On a robot arm's seams a rubber band covers a row of screws, and it has to be pushed on and rolled back for service without tearing or sticking. This part lies under the band. The collar it sits on is 111 mm across and 12.5 mm long, measured from a shoulder 115 mm across; ten countersunk screw heads, 9 mm wide, lie in a row 7 mm from that shoulder. The band is moulded with a 110 mm bore and is meant to sit at 112 mm. Beyond the collar's free end is a 0.5 mm gap and then a housing, also 115 mm across, that may turn. It is fitted after the screws are tight. Five go in each arm, 30,000 a year.

The band needs a slippery, even seat over screw recesses that would otherwise catch its edge. PTFE gives the low friction and needs no oil.

A closed ring would have to stretch over a 115 mm housing to reach its 111 mm collar, so I make it open: a strip cut to length and curled. It is wound on once the screws are in. The strip is 0.5 mm thick, which fills the space between the collar and the band's 112 mm seat. It is 12.5 mm wide, the collar's full length, so it covers every screw head and stops short of the housing that turns.

Cut to 347 mm, it closes to a gap of 3 mm at 20 °C, to be set between two screw heads. The gap is room for warming. PTFE changes its crystal form near 19 °C and grows by about 0.4% between 20 and 25 °C, which is 1.4 mm on this strip. Another 20 °C adds 0.9 mm, and the aluminium collar's own growth takes back only 0.2 mm. So 25 °C of warming needs 2.1 mm; with a gap of 1 mm the ends would meet and push the strip up under the band. With 3 mm they stay 0.9 mm apart. The strip needs no fastener, because the stretched band holds it down all round.

The part in CadQuery (millimetres):

```python
"""Large slide ring."""

import cadquery as cq

r = 57.5  # housing
seam = 13  # shoulder to the neighbour, under the band
band = 1.5
SLIDE_RING, SLIDE_WRAP, SLIDE_PLAY = 0.5, 357, 0.5  # the wrap leaves a gap in which PTFE grows when warm
collar_r = r - band - SLIDE_RING

strip = (
    cq.Workplane("XZ")
    .moveTo(collar_r, 0)
    .rect(SLIDE_RING, seam - SLIDE_PLAY, centered=False)
    .revolve(SLIDE_WRAP, (0, 0, 0), (0, 1, 0))
)

result = strip
```
